Each wheel of a toy car carries small free-turning rollers round its rim. This is a roller's hard inside, at 800,000 a year, so pennies count.

- It turns on a fixed, polished steel axle of 2 mm.
- Two supports hold the axle; their faces are 24.2 mm apart.
- A soft tread covers the middle 21 mm, up to 13 mm across at the centre and 11.5 mm at its ends. It needs at least 1.2 mm of thickness, and must neither creep along nor come off.
- A roller may have to carry 3.3 N, the most that a wheel bears.
- It runs dry, on indoor floors, and there is no room for separate bearings.

At 800,000 a year the core has to be its own bearing. Polypropylene runs dry on polished steel at this load, is cheap, and bonds with a suitable soft tread moulded over it.

The core is 23.8 mm long, which leaves 0.2 mm to each support. Its ends stand out 1.4 mm beyond the tread, so hard plastic meets the supports and the tread doesn't rub. The outside is a slight barrel, 9.2 mm in the middle and 8.8 mm at the ends. That helps to keep the tread from creeping along, and leaves it 1.3 mm thick at its ends.

Two mould pins meet in the middle of the bore. It is 2.2 mm there and opens to 2.45 mm at the ends, so that the pins draw out. The price is that a roller can rock by about a degree on its axle, which a toy can bear. The end edges are rounded by 0.7 mm.

The part in build123d (millimetres):

```python
"""Roller core."""

from functools import cache
from math import radians, tan
from build123d import *

BORE_DRAFT = 0.6
RUNNING = 0.2
CORE_D, CORE_END_D, CORE_L = 9.2, 8.8, 23.8
AXLE_D = 2


def turned(outline, plane=Plane.XZ, axis=Axis.Z):
    """A solid of revolution through the points (radius, height)."""
    with BuildPart() as part:
        with BuildSketch(plane):
            Polygon(*outline, align=None)
        revolve(axis=axis)
    return part.part


def lean(depth):
    return depth * tan(radians(BORE_DRAFT))


def through_hole(d, half):
    """Formed by two pins that meet at z = 0."""
    return turned([(0, -half), (d / 2 + lean(half), -half), (d / 2, 0), (d / 2 + lean(half), half), (0, half)])


@cache
def core_body():
    with BuildPart() as part:
        add(turned([(0, -CORE_L / 2), (CORE_END_D / 2, -CORE_L / 2), (CORE_D / 2, 0), (CORE_END_D / 2, CORE_L / 2), (0, CORE_L / 2)]))
        fillet(part.edges().filter_by(GeomType.CIRCLE).filter_by(lambda e: abs(e.center().Z) > 1), 0.7)
    return part.part


@cache
def make_roller_core():
    with BuildPart() as part:
        add(core_body())
        add(through_hole(AXLE_D + RUNNING, CORE_L / 2), mode=Mode.SUBTRACT)
    return part.part


result = make_roller_core()
```
